A robot's ankle pitches and rolls about two axes that cross in one point. This part is the block at the crossing; take that point as the origin.

- Along x: two hardened pins, 8 mm, 16 mm long, one from each side, their outer ends at ±20. They turn in the shank's fork.
- Along y: one hardened pin, 8 mm, 40 mm long, right through. It turns in the foot's fork.
- All four lugs begin 13 mm from the origin. The bronze bushes in them have flanges 0.95 mm thick that face the block and guide it.
- The pins must sit fast in the block, but can be drawn out by their puller threads.
- Keep within ±10 mm in z, so the foot can tilt 45°.

The worst load is 6.6 kN vertically, half on each pin end. 300 a year.

Both axes have to lie at one height and square to each other, so I ream both bores in one solid block of 42CrMo4.

- It is 24 mm square, which leaves 1 mm to each lug. The bush flanges fill that but for 0.05 mm.
- It is 14 mm high: 3 mm of steel above and below the 8 mm bores.
- At the centre only those two layers carry the bending. 3.3 kN acting 16.5 mm out gives 54,500 / 638 = 85 MPa, so the steel has plenty in hand.
- Both bores go right through and cross. The long pin fills one. The short pins enter the other and end against it, with 8 mm of seat each. The load acts 8.5 mm outside the middle of that seat, so the mean pressure of 3,300 / 64 = 52 MPa rises to about 380 at its mouth, half of the steel's yield.
- The bores are 7.99 mm, for a light press fit that a puller can undo.
- The upright corners are rounded to 4 mm.

CAD program (OpenSCAD, mm):

```openscad
// Ankle cross. One pin goes right through along y; two short ones enter along x and end against it.

$fn = 96;

SNUG = 0.01;
ANKLE_CROSS = 12;
CROSS_PIN_D = 8;

half = ANKLE_CROSS;
eps = 0.01;

module rect(u0, u1, v0, v1, r) {
    translate([u0 + r, v0 + r])
        offset(r = r)
            square([u1 - u0 - 2 * r, v1 - v0 - 2 * r]);
}

module pin_hole() {
    cylinder(d = CROSS_PIN_D - SNUG, h = 2 * (half + eps), center = true);
}

difference() {
    translate([0, 0, -7])
        linear_extrude(height = 14)
            rect(-half, half, -half, half, 4);
    rotate([0, 90, 0]) pin_hole();
    rotate([90, 0, 0]) pin_hole();
}
```
